The implement drive of a tool carrier has two speeds. This wheel gives the lower one, about 816 rpm from 3,600.

- Mating pinion: 22 teeth, module 2, 20°, 16 mm wide, 119 mm between axes. It slides into mesh from the rear while this wheel stands still. The front ends of its teeth are pointed, 3.2 mm deep at 90°.
- Output shaft: 30 mm, with two opposite keys 8 × 7 × 36 that stand 3 mm proud.
- Datum is the front face of the shaft's 38 mm collar. A ball bearing's inner ring, 42 mm across, lies 38.6 mm ahead of it; the wheel fills that gap. The pinion in mesh lies 20.5 to 36.5 mm ahead.
- Behind the mesh, stay within 90 mm of the axis.
- 197 N m, 220 at peak, in an oil bath.
- Yearly need: 150.

An axis distance of 119 mm with a 22-tooth pinion of module 2 leaves 97 teeth, and 3,600 × 22/97 gives the 816 rpm.

The pinion must enter a standing wheel, so the teeth's rear ends are pointed, 3.2 mm deep at 90°. Two ridges that meet slide off each other and turn the wheel into mesh. At 220 N m the tooth force is 2,268 N. The points are deepest in the middle of the gaps, and at the pitch circle they take only 1.6 mm off a flank: off this wheel's at the rear, and off the pinion's at the front. That leaves 16 − 2 × 1.6 = 12.8 mm in contact, and 2,268 / (12.8 × 2 × 0.45) = 197 N/mm² at the root. Hobbed 16MnCr5, case hardened, takes that and the knocks of shifting.

The hub's front end is 41 mm across, so it presses only on the bearing's inner ring. Behind the teeth it is 52 mm. Both keys together see about 87 N/mm². Six 25 mm holes lighten the web, and three of 6.6 mm hold the wheel on the mill. The bore is ground after hardening.

CAD program (build123d, mm):

```python
"""Low wheel. The z axis points to the rear, and the front face of the shaft's collar, the brief's datum, lies at z = 64."""

import math
from collections import namedtuple
from functools import cache
from build123d import *

Turned = namedtuple("Turned", "start outside inside", defaults=((),))  # (diameter, length) steps up the z axis from start
Drilling = namedtuple("Drilling", "at way d depth tap tap_depth pitch ream", defaults=(0, 0, 0, 0))
Key = namedtuple("Key", "width height length shaft_depth hub_depth sides", defaults=((1,),))
CLEAR = {3: 3.4, 4: 4.5, 5: 5.5, 6: 6.6, 8: 9, 10: 11, 12: 13.5}
DOWN = (0, 0, -1)
RIGHT = (1, 0, 0)
SIDES = (-1, 1)


def circle_of(radius, count, start=0, centre=(0, 0)):
    turns = [math.radians(start + 360 * k / count) for k in range(count)]
    return [(centre[0] + radius * math.cos(a), centre[1] + radius * math.sin(a)) for a in turns]


def box_outline(u0, u1, v0, v1, radius=None):
    return [(u, v, radius) if radius else (u, v) for u, v in ((u0, v0), (u1, v0), (u1, v1), (u0, v1))]


T25 = 25.4
LEAD_IN = 0.5
KEY_8 = Key(8, 7, 36, 4, 3.3, SIDES)
MODULE, BACKLASH, TEETH_W = 2, 0.12, 16
LOW_WHEEL = 97
SHIFT_TRAVEL = 35
LOW_AT = 27.5
FORK_GAP = 19.5
POINT_DEEP = 3.2  # the ends that meet in a shift are pointed, so that they turn the standing PTO into mesh
HIGH_AT = LOW_AT + TEETH_W + FORK_GAP + SHIFT_TRAVEL
COLLAR_AT = 64
LOW_WHEEL_BLANK = Turned(T25, [(41, LOW_AT - T25), (MODULE * (LOW_WHEEL + 2), TEETH_W), (52, COLLAR_AT - LOW_AT - TEETH_W)], [(30, COLLAR_AT - T25)])
WHEEL_TOOLING = circle_of(70, 3, 30)  # they hold a wheel on the mill
LOW_WHEEL_HOLES, HIGH_WHEEL_HOLES = ([Drilling((x, y, at + TEETH_W), DOWN, d, TEETH_W + 4) for spots, d in ((circle_of(60, 6), 25), (WHEEL_TOOLING, CLEAR[6])) for x, y in spots]
                                     for at in (LOW_AT, HIGH_AT))


def outline(corners, on=Plane.XY):
    """A sketch through (u, v) or (u, v, radius) corners."""
    with BuildSketch() as sketch:
        Polygon(*[c[:2] for c in corners], align=None)
        for u, v, radius in (c for c in corners if len(c) == 3):
            fillet(sketch.vertices().sort_by_distance((u, v, 0))[0], radius)
    face = sketch.sketch.face()
    return on * (face if face.normal_at().Z > 0 else -face)


def half_section(sizes, lead_in=LEAD_IN):
    """The (r, z) corners of a turned piece, up the outside and down the bore, with its edges chamfered."""
    def wall(steps):
        z, points = sizes.start, []
        for d, length in steps:
            points += [(d / 2, z), (d / 2, z + length)]
            z += length
        return points

    outside = wall(sizes.outside)
    inside = wall(sizes.inside)[::-1] or [(0, outside[-1][1]), (0, sizes.start)]
    ring = outside + inside
    ring, section = [Vector(*p) for p in ring], []
    for before, corner, after in zip(ring[-1:] + ring, ring, ring[1:] + ring[:1]):
        into, out = corner - before, after - corner
        if corner.X and into.cross(out).Z > 0 and min(into.length, out.length) > 1.5 * lead_in:
            section += [corner - into.normalized() * lead_in, corner + out.normalized() * lead_in]
        else:
            section.append(corner)
    return [(p.X, p.Y) for p in section]


def spin(section):
    revolve(outline(section, Plane.XZ), Axis.Z)


def drill(holes):
    """Drilled holes with their points; threads stand at the major diameter."""
    tools = []
    for hole in holes:
        radius, axis = (hole.ream or hole.d) / 2, Plane(hole.at, z_dir=hole.way)
        mouth = [(hole.tap / 2, 0), (hole.tap / 2, hole.tap_depth), (radius, hole.tap_depth)] if hole.tap else [(radius, 0)]
        section = [(0, 0), *mouth, (radius, hole.depth), (0, hole.depth + 0.6 * radius)]
        tools.append(Solid.revolve(Face(Wire.make_polygon([axis.from_local_coords((r, 0, z)) for r, z in section])), 360, Axis(hole.at, hole.way)))
    if tools:
        add(tools, mode=Mode.SUBTRACT)


def block(x0, x1, y0, y1, z0, z1, radius=None, mode=Mode.ADD):
    extrude(outline(box_outline(x0, x1, y0, y1, radius), Plane.XY.offset(z0)), amount=z1 - z0, mode=mode)


def hub_keyway(bore, key):
    reach = bore / 2 + key.hub_depth
    block(-reach if -1 in key.sides else 0, reach, -key.width / 2, key.width / 2, -700, 700, mode=Mode.SUBTRACT)


def cut_teeth(count, start, width):
    """The gaps of an involute spur gear, with a tooth on +x."""
    pitch_r, pressure = MODULE * count / 2, math.radians(20)
    base, root, tip = pitch_r * math.cos(pressure), pitch_r - 1.25 * MODULE, pitch_r + MODULE + 0.3

    def flank(r, side):
        roll = math.acos(min(base / r, 1))
        angle = math.pi / (2 * count) + BACKLASH / (2 * pitch_r) + math.tan(roll) - roll - math.tan(pressure) + pressure
        return r * math.cos(angle), side * r * math.sin(angle)

    radii = [root, *([base] if base > root + 0.3 else []), pitch_r - 0.4 * MODULE, pitch_r + 0.3 * MODULE, tip]
    gap = [*[flank(r, -1) for r in radii[::-1]], *[flank(r, 1) for r in radii]]
    turns = [math.tau * (k + 0.5) / count for k in range(count)]
    teeth = Wire.make_polygon([(x * math.cos(a) - y * math.sin(a), x * math.sin(a) + y * math.cos(a), start) for a in turns for x, y in gap])
    add(Solid.extrude(Face(Wire.make_circle(tip + 2, Plane.XY.offset(start)), [teeth]), (0, 0, width)), mode=Mode.SUBTRACT)


def point_teeth(count, face, way):
    """A 90 degree V along each gap leaves a ridge on the end of each tooth; way is 1 if that face looks up the axis."""
    inner, outer, top = MODULE * (count / 2 - 1), MODULE * (count / 2 + 1.5), POINT_DEEP + 0.5
    with BuildPart(mode=Mode.PRIVATE) as cutter:
        revolve(outline([(0, -POINT_DEEP), (top, 0.5), (0, 0.5)], Plane.YZ), Axis.Z, 180)
        extrude(outline([(0, -POINT_DEEP), (top, 0.5), (-top, 0.5)], Plane.YZ), amount=outer - inner)
    with Locations(Plane((0, 0, face), RIGHT, (0, 0, way))):
        with PolarLocations(inner, count, 180 / count):
            add(cutter.part, mode=Mode.SUBTRACT)


def gear(blank, key, rims, drilled=(), pointed=()):
    """A keyed gear; rims are (teeth, start, width), and pointed ends (teeth, face, way)."""
    with BuildPart() as wheel:
        spin(half_section(blank))
        hub_keyway(min(d for d, _ in blank.inside), key)
        drill(drilled)
        for rim in rims:
            cut_teeth(*rim)
        for end in pointed:
            point_teeth(*end)
    return wheel.part


LOW_RIM = (LOW_WHEEL, LOW_AT, TEETH_W)
LOW_POINTS = [(LOW_WHEEL, LOW_AT + TEETH_W, 1)]


@cache
def make_low_wheel():
    return gear(LOW_WHEEL_BLANK, KEY_8, [LOW_RIM], LOW_WHEEL_HOLES, LOW_POINTS)


result = make_low_wheel()
```
